- Balances a robot's forearm from behind the shoulder. It must give at least 1.3 kN m about the shoulder axis with the forearm near level.
- Datum: shoulder axis, forearm raised 15°; x to the rear, z up, y across.
- Bolts to a crank flange at x 497 with four M16 at y ±90, z −122 and −208. The screws come from the front through 23 mm of flange.
- A link 60 mm wide and 62 mm deep pivots at (370, −125) in the middle plane. It folds down over the weight to 5° above horizontal.
- It swings with the forearm at up to 100°/s, from 13° below this pose to 120° above it. At the low end its front comes down over the robot's turret: a round neck of radius 233 mm about x 188, up to z −386, on a flange of radius 315 mm, up to z −511.
- Welding shop; no upkeep. 100 a year.

Moment comes cheapest from mass far back. A slab 660 mm wide, running from just ahead of the flange to about 920 mm behind the axis, holds roughly 28 dm³. In cast steel that is 28 × 7.85 = 220 kg, centred near 0.7 m: 1.5 kN m.

Cast steel is about 9% denser than grey iron, so the slab stays smaller for the same moment. Sand casting gives the tapered slab and its raised neck in one piece, with 1.6° of draft on the slab. Only the front face is machined, with four M16 threads 42 mm deep.

The neck, 220 mm wide, brings the metal up to the flange. A 76 mm slot in its middle lets the folding link pass with 8 mm each side. The centre of mass sits 0.2 m behind the joint, which pulls the upper screws with about 2 kN each, little for an M16. The rear corners are cut off. The underside has a pocket and, in front of it, a notch 330 mm wide that clears the turret's neck at the low end of the swing.

CAD program (build123d, mm):

```python
"""Counterweight."""

import math
from collections import namedtuple
from functools import cache
from build123d import *

STOCK = 4  # on cast faces that are machined
DRAFT = 1.2
PITCH = {3: 0.5, 4: 0.7, 5: 0.8, 6: 1, 8: 1.25, 10: 1.5, 12: 1.75, 16: 2, 24: 3}
GLAND_PITCH = 1.5  # EN 60423
RING_GROOVE = {3: (4, 2.3), 4: (5, 3.1)}  # O-ring cord: width and depth of its groove; 23% squeeze, 80% full
WAYS = {"+X": (1, 0, 0), "-X": (-1, 0, 0), "+Y": (0, 1, 0), "-Y": (0, -1, 0), "+Z": (0, 0, 1), "-Z": (0, 0, -1)}


def polar(radius, angle, centre=(0, 0)):
    return (centre[0] + radius * math.cos(math.radians(angle)), centre[1] + radius * math.sin(math.radians(angle)))


def grid(us, vs):
    return [(u, v) for u in us for v in vs]


def plane(way, level=0, point=(0, 0)):
    """The plane that looks along way, at that level on its axis; point holds the other two coordinates."""
    if isinstance(way, Plane):
        return Plane(way.from_local_coords((*point, level)), way.x_dir, way.z_dir)
    origin = list(point)
    origin.insert("XYZ".index(way[1]), level)
    return Plane(tuple(origin), (0, 1, 0) if way[1] == "X" else (1, 0, 0), WAYS[way])


def at(way, level=0, point=(0, 0), turn=0):
    return plane(way, level, point).location * Rot(0, 0, turn)


Cut = namedtuple("Cut", "kind planes size depth above lead", defaults=(0, 0))


def feature(kind):
    """Features of one kind: they start on a face, go depth into the work and clear what stands up to above."""
    return lambda way, level, points, size, depth=0, above=0, lead=0: Cut(kind, [plane(way, level, p) for p in points], size, depth, above, lead)


faced, milled, bored, sunk, drilled, reamed, tapped, fine_tapped, slotted = map(feature, ("faced", "milled", "bored", "sunk", "drilled", "reamed", "tapped", "fine tapped", "slotted"))


def pitch_of(kind, size):
    return {"tapped": PITCH.get(size), "fine tapped": GLAND_PITCH}.get(kind)


def spun(profile):
    """A profile (radius, z) revolved about z."""
    with BuildPart() as solid:
        with BuildSketch(Plane.XZ):
            with BuildLine():
                Polyline(*profile, close=True)
            make_face()
        revolve(axis=Axis.Z)
    return solid.part


@cache
def cutter(kind, size, depth, above, lead):
    if kind in ("faced", "slotted"):
        with BuildPart() as room:
            with BuildSketch(Plane.XY.offset(-depth)):
                Rectangle(*size) if kind == "faced" else SlotOverall(max(size), min(size), rotation=90 * (size[1] > size[0]))
            extrude(amount=depth + above)
        return room.part
    if kind == "grooved":
        small, large = size[0] / 2, size[0] / 2 + RING_GROOVE[size[1]][0]
        return spun([(small, 0.1), (small, -depth), (large, -depth), (large, 0.1)])
    r, point = size / 2, math.tan(math.radians(31))
    mouth = [(r + lead, above + 0.1), (r + lead, 0), (r, -lead)] if lead else [(r, above + 0.1)]
    floor = [(0, -depth - r * point * (kind == "drilled"))]
    pitch = pitch_of(kind, size)
    if pitch or kind == "reamed":
        core, more = (r - pitch / 2, 3 * pitch) if pitch else (r - 0.125, 1)
        floor = [(core, -depth), (core, -depth - more), (0, -depth - more - core * point)]
    return spun([(0, above + 0.1), *mouth, (r, -depth), *floor])


def machine(cuts):
    """Takes the features off the part in hand."""
    for cut in cuts:
        add([p.location * cutter(cut.kind, *cut[2:]) for p in cut.planes], mode=Mode.SUBTRACT, clean=False)


def belt(discs):
    """The face inside a belt laid anticlockwise round discs (u, v, radius); a negative radius is a hollow corner."""
    pairs = list(zip(discs, discs[1:] + discs[:1]))
    normals = [math.degrees(math.atan2(b[1] - a[1], b[0] - a[0]) - math.acos((a[2] - b[2]) / math.dist(a[:2], b[:2]))) for a, b in pairs]
    with BuildSketch() as sketch:
        with BuildLine():
            for (a, b), here, after in zip(pairs, normals, normals[1:] + normals[:1]):
                Line(polar(a[2], here, a), polar(b[2], here, b))
                if b[2]:
                    turn = (after - here) % 360 - 360 * (b[2] < 0)
                    ThreePointArc(*(polar(b[2], here + turn * share, b) for share in (0, 0.5, 1)))
        make_face()
    return sketch.sketch


def outline(corners):
    """The face inside corners (u, v, radius), anticlockwise."""
    discs = []
    for a, b, c in zip(corners[-1:] + corners, corners, corners[1:] + corners[:1]):
        into, out = (math.degrees(math.atan2(q[1] - p[1], q[0] - p[0])) for p, q in ((a, b), (b, c)))
        turn = (out - into + 180) % 360 - 180
        radius = math.copysign(b[2], turn)
        discs.append((*polar(radius / math.cos(math.radians(turn / 2)), into + turn / 2 + 90, b), radius))
    return belt(discs)


def slab(sketch, low, high, edge=0, axis="Y", parting=0, draft=DRAFT):
    """A cast block from low to high on the axis: widest at the parting, drafted both ways, its end edges rounded."""
    split = plane({"X": "+X", "Y": "-Y", "Z": "+Z"}[axis], parting)
    rises = (parting - low, high - parting) if axis == "Y" else (high - parting, parting - low)
    halves = []
    for rise, mirrored in zip(rises, (False, True)):
        if rise > 0:
            with BuildPart() as half:
                extrude(sketch, rise, taper=draft)
                if edge:
                    fillet(half.faces().sort_by(Axis.Z)[-1].edges(), edge)
            halves.append(half.part.mirror(Plane.XY) if mirrored else half.part)
    return split.location * sum(halves[1:], halves[0])


def prism(sketch, low, high, axis="Y"):
    with BuildPart() as solid:
        extrude(sketch, high - low)
    return (at("-Y", high) if axis == "Y" else at("+" + axis, low)) * solid.part


Casting = namedtuple("Casting", "outside hollows bosses", defaults=((), ()))  # cores leave the hollows; bosses stand in them
CRANK_END = 497
FORK_HALF = 38
WEIGHT_NECK_HALF = 110
ROD_WAY = [(180, 20, 10), (180, -50, 10), (335, -188, 40), (400, -188, 30), (468, -192, 15), (500, -162, 15), (760, -136, 10), (760, 20, 10)]
WEIGHT_SCREWS = grid((-90, 90), (-122, -208))
WEIGHT_SIDE, WEIGHT_HALF = [(440, -257, 18), (476, -388, 18), (900, -226, 25), (922, -124, 25)], 330
WEIGHT_CORNER = [(800, 335, 0), (935, 95, 0), (1000, 335, 0)]
WEIGHT_POCKET = [(500, -420, 10), (700, -340, 10), (668, -235, 25), (540, -262, 10), (500, -262, 5)]
WEIGHT_NECK = [(CRANK_END - STOCK, -96, 6), (CRANK_END - STOCK, -262, 6), (684, -230, 6), (682, -138, 10)]
WEIGHT_NOTCH, NOTCH_HALF = [(380, -440, 10), (590, -440, 10), (545, -290, 30), (CRANK_END - 12, -236, 10), (CRANK_END - 12, -60, 10), (380, -60, 10)], 165
COUNTERWEIGHT_CUTS = [faced("-X", CRANK_END, [(0, -172)], (250, 180), 0, 13), tapped("-X", CRANK_END, WEIGHT_SCREWS, 16, 42)]


@cache
def counterweight_casting():
    with BuildPart() as outside:
        add(slab(outline(WEIGHT_SIDE), -WEIGHT_HALF, WEIGHT_HALF, 12, draft=1.6))
        corner = prism(outline(WEIGHT_CORNER), -400, 0, "Z")
        add([corner, corner.mirror(Plane.XZ)], mode=Mode.SUBTRACT)
        fillet(outside.edges(Select.NEW), 8)
        add(slab(outline(WEIGHT_NECK), -WEIGHT_NECK_HALF, WEIGHT_NECK_HALF, 3))
    return Casting(outside.part, [slab(outline(WEIGHT_NOTCH), -NOTCH_HALF, NOTCH_HALF, 5), slab(outline(ROD_WAY), -FORK_HALF, FORK_HALF, 4), slab(outline(WEIGHT_POCKET), -55, 55, 4)])


casting = counterweight_casting()
cuts = COUNTERWEIGHT_CUTS

with BuildPart() as piece:
    add(casting.outside)
    for hollow in casting.hollows:
        add(hollow, mode=Mode.SUBTRACT)
    for boss in casting.bosses:
        add(boss)
    machine(cuts)

result = piece.part
```
